A planet gear with a 5 mm bore turns on this pin in a greased bicycle hub. The carrier has a 5 mm hole from its bottom face, blind at 14.2 mm, which supports the pin below 2.8 and above 12.2 mm; peak loads are 920 N at 5.7 mm and 580 N at 10.3 mm. The hole's axis is 22.2 mm from the carrier's axis, and a split ring, 0.8 mm thick with a 48.1 mm bore, sits in a carrier groove from 1.0 to 1.9 mm and must keep the pin in, even if the fitter has pushed it to the floor of its hole. Three go into each of 200,000 hubs a year.

With supports at mid-cheek, the lower reaction is about 720 N and the bending moment 3.1 N m. A 4.97 mm pin then sees some 260 MPa, which hardened 100Cr6 carries with ease, and its ground surface suits the turning gear. The 0.03 mm of play lets it drop into its hole.

It is 14.1 mm long, 0.1 less than the hole. The ring's bore reaches 24.05 mm from the carrier's axis and the pin's outside 24.7, so the ring laps it by 0.6 mm. A neck of 3.6 mm clears the ring by 0.05. I make the groove 1.4 mm wide, from 0.6 to 2.0, although the ring is only 0.8: a pin on the floor of its hole lies deeper, and the ring must still find the groove.

The pins are cropped from wire, rolled, hardened and ground centreless. Both ends have small chamfers.

The model, in FreeCAD:

```python
"""Lower pin."""

import FreeCAD as App
import Part
from FreeCAD import Vector

play = 0.06
edge = 0.3
pin_d = 5
pin_neck_d, lower_pin_l = 3.6, 14.1
pin_neck_z, pin_neck_w = 0.6, 1.4  # wider than the carrier's groove, so that the ring enters while the pin lies on the floor of its hole


def hoop(inner_d, outer_d, z, height):
    outer = Part.makeCylinder(outer_d / 2, height, Vector(0, 0, z))
    inner = Part.makeCylinder(inner_d / 2, height, Vector(0, 0, z))
    return outer.cut(inner)


pin = Part.makeCylinder((pin_d - play / 2) / 2, lower_pin_l)
rims = [e for e in pin.Edges if isinstance(e.Curve, Part.Circle)]
pin = pin.makeChamfer(edge / 2, rims)

result = pin.cut(hoop(pin_neck_d, pin_d, pin_neck_z, pin_neck_w))
Part.show(result)
```
